Thirteen greased cables and air tubes roll round a robot's shoulder joint, and this part is the inner wall that they roll on. It turns with the joint's hub at up to 420°/s.

Datum: underside of the hub's flange, z = 0, rear at -x. The flange is 110 mm across and 10 mm thick. Above it stands a 76 mm neck; below it a 110 mm reducer reaches down to a fixed floor at z = -31. The slot through which the lines come up has a rubber lining that stands 0.5 mm out of this floor, to z = -30.5, from radius 56.3 outward. Four M3 standoffs end at z = 50, at radius 50.5, ±30° and ±120° from the front. A flat roof plate goes on top under the same screws.

The lines' inner side runs at radius 57.7. At the rear, above z = 28.5, they leave the circle, turn inward and rise into a slot at radius 44. There 5 mm cables need at least 14 mm bend radius to their centres. Screw heads and edges must stay covered. Yearly need: 1,500.

Only 2.7 mm lies between the 110 mm flange and the lines, so this is a thin shell. Acetal slides well against cable jackets and stands grease, and moulding gives the curved corners in one piece.

The wall is 1.3 mm. The outside radius is 57 mm at the foot and leans in by 0.6° to release from the mould, and by 1.5° above z = 25. The foot ends at z = -30, 1 mm above the fixed floor and 0.5 mm above the slot's rubber lining, so no line can slip under it.

Above a shelf at z = 28 the rear is flat, which gives the lines room to turn inward. The flat's corners have a radius of 12 to 13 mm; a cable lying on them bends at 14.8 mm or more to its centre. The neck stands out through an opening in the flat, whose edges lean 3.5° so that the mould's halves close on each other without rubbing.

The top rests on the four standoffs. Inside corners have a 0.7 mm radius, and outside ones a wall more, to keep the thickness even.

The part in FreeCAD (millimetres):

```python
"""Drum. Covers the hub's flange and its screws, down to 1 mm above the fixed floor."""

import math
import FreeCAD as App
import Part
from FreeCAD import Vector

CLEARANCE = {3: 3.4, 4: 4.5, 5: 5.5, 6: 6.6, 8: 8.4}


def polar(r, angle, z=0):
    return (r * math.cos(math.radians(angle)), r * math.sin(math.radians(angle)), z)


def at_height(points, z):
    return [(p[0], p[1], z) for p in points]


def slope(angle):
    return math.tan(math.radians(angle))


DRAFT = 1.5

J1_REDUCER_HEIGHT = 34
SPLINE_PILOT = 3
HUB_FLANGE = 10
HUB_D = 76
STANDOFF = 40
STANDOFFS = [polar(50.5, side * a) for a in (30, 120) for side in (-1, 1)]
DRUM_R, DRUM_WALL, DRUM_BORE_R, GUIDE_DRAFT = 57, 1.3, HUB_D / 2 + 0.5, 0.6
DRUM_FOOT, DRUM_TOP = SPLINE_PILOT + 1 - J1_REDUCER_HEIGHT, HUB_FLANGE + STANDOFF + DRUM_WALL
DRUM_COVE, DRUM_KNEE, SHUT_OFF = 0.7, 25, 3.5  # radius of its inside corners, the height from which it leans more, and the lean of its opening's edges
BAY_Z, BAY_GAP = 28, (72, 50)  # above this shelf the drum is flat at the rear, and open where the hub's neck stands out of the flat
FORMER_R, FORMER_ANGLE = 13, 62  # the flat's round corners lead the lines in to their slot at radius 44; angle from the rear
FORMER_AT = DRUM_R - (DRUM_KNEE - DRUM_FOOT) * slope(GUIDE_DRAFT) - FORMER_R
BAY_X = polar(FORMER_AT, 180 - FORMER_ANGLE)[0] - FORMER_R


def section(points):
    """Half of a round piece's section, to revolve about z."""
    corners = [Vector(-r, 0, z) for r, z in points]
    return Part.Face(Part.makePolygon(corners + corners[:1]))


def unified(shape):
    """The shape with its split faces and edges merged, the conical ones too."""
    unify = Part.ShapeUpgrade.UnifySameDomain(shape, True, True, True)
    unify.build()
    return unify.shape()


def edges_at(shape, z):
    return [e for e in shape.Edges if abs(e.CenterOfMass.z - z) < 0.001]


def sector(centre, r, start, sweep, top):
    """A sector of a round piece that leans in by DRAFT, from the knee up to top."""
    low, high = centre + Vector(0, 0, DRUM_KNEE), centre + Vector(0, 0, top)
    lean = (top - DRUM_KNEE) * slope(DRAFT)
    profile = Part.Face(Part.makePolygon([
        low,
        low + Vector(*polar(r, start)),
        high + Vector(*polar(r - lean, start)),
        high,
        low,
    ]))
    return profile.revolve(centre, Vector(0, 0, 1), sweep)


def drum_bay(wall, top):
    """The drum above its knee: round in front, flat at the rear, with round corners between."""
    former, angle = FORMER_R - wall, 180 - FORMER_ANGLE
    x, y, _ = polar(FORMER_AT, angle)
    flat, lean = BAY_X + wall, (top - DRUM_KNEE) * slope(DRAFT)
    front = sector(Vector(0, 0, 0), FORMER_AT + former, -angle, 2 * angle, top)
    left = sector(Vector(x, y, 0), former, angle, FORMER_ANGLE, top)
    right = sector(Vector(x, -y, 0), former, 180, FORMER_ANGLE, top)
    rear = Part.Face(Part.makePolygon([
        Vector(flat, -y, DRUM_KNEE),
        Vector(0, -y, DRUM_KNEE),
        Vector(0, -y, top),
        Vector(flat + lean, -y, top),
        Vector(flat, -y, DRUM_KNEE),
    ])).extrude(Vector(0, 2 * y, 0))
    return unified(front.multiFuse([left, right, rear]))


def drum(wall):
    """The drum as a solid; with a wall, the room inside it."""
    shelf, foot, edge = BAY_Z - wall, DRUM_R - wall, DRUM_COVE + DRUM_WALL - wall
    top = DRUM_TOP - wall
    r = foot - (DRUM_KNEE - DRUM_FOOT) * slope(GUIDE_DRAFT)
    profile = section([(0, DRUM_FOOT), (foot, DRUM_FOOT), (r, DRUM_KNEE), (r - (shelf - DRUM_KNEE) * slope(DRAFT), shelf), (0, shelf)])
    solid = unified(profile.revolve(Vector(0, 0, 0), Vector(0, 0, 1), 360))
    solid = unified(solid.makeFillet(edge, edges_at(solid, shelf)))

    solid = unified(solid.fuse(drum_bay(wall, top)))
    solid = unified(solid.makeFillet(edge, edges_at(solid, top)))

    corner = Vector(BAY_X + wall, 0, shelf)
    cove = min(solid.Edges, key=lambda e: e.CenterOfMass.distanceToPoint(corner))
    return unified(solid.makeFillet(DRUM_COVE + wall, [cove]))


def drum_openings():
    """What the mould's upper half forms: the way for the hub's neck, and the screw holes."""
    height = DRUM_TOP - BAY_Z + 2 * DRUM_WALL
    grow = height * slope(SHUT_OFF)
    half, bottom = BAY_GAP[1] / 2, DRUM_TOP - height
    gap = Part.Face(Part.makePolygon([
        Vector(0, -half - grow, DRUM_TOP),
        Vector(0, half + grow, DRUM_TOP),
        Vector(0, half, bottom),
        Vector(0, -half, bottom),
        Vector(0, -half - grow, DRUM_TOP),
    ])).extrude(Vector(-BAY_GAP[0] / 2, 0, 0))
    bore = Part.makeCone(DRUM_BORE_R, DRUM_BORE_R + grow, height, Vector(0, 0, bottom))
    screws = [Part.makeCylinder(CLEARANCE[3] / 2, DRUM_WALL, Vector(*p)) for p in at_height(STANDOFFS, DRUM_TOP - DRUM_WALL)]
    return [gap, bore] + screws


guide = drum(0).cut(drum(DRUM_WALL))
for opening in drum_openings():
    guide = guide.cut(opening)

result = unified(guide)
Part.show(result)
```
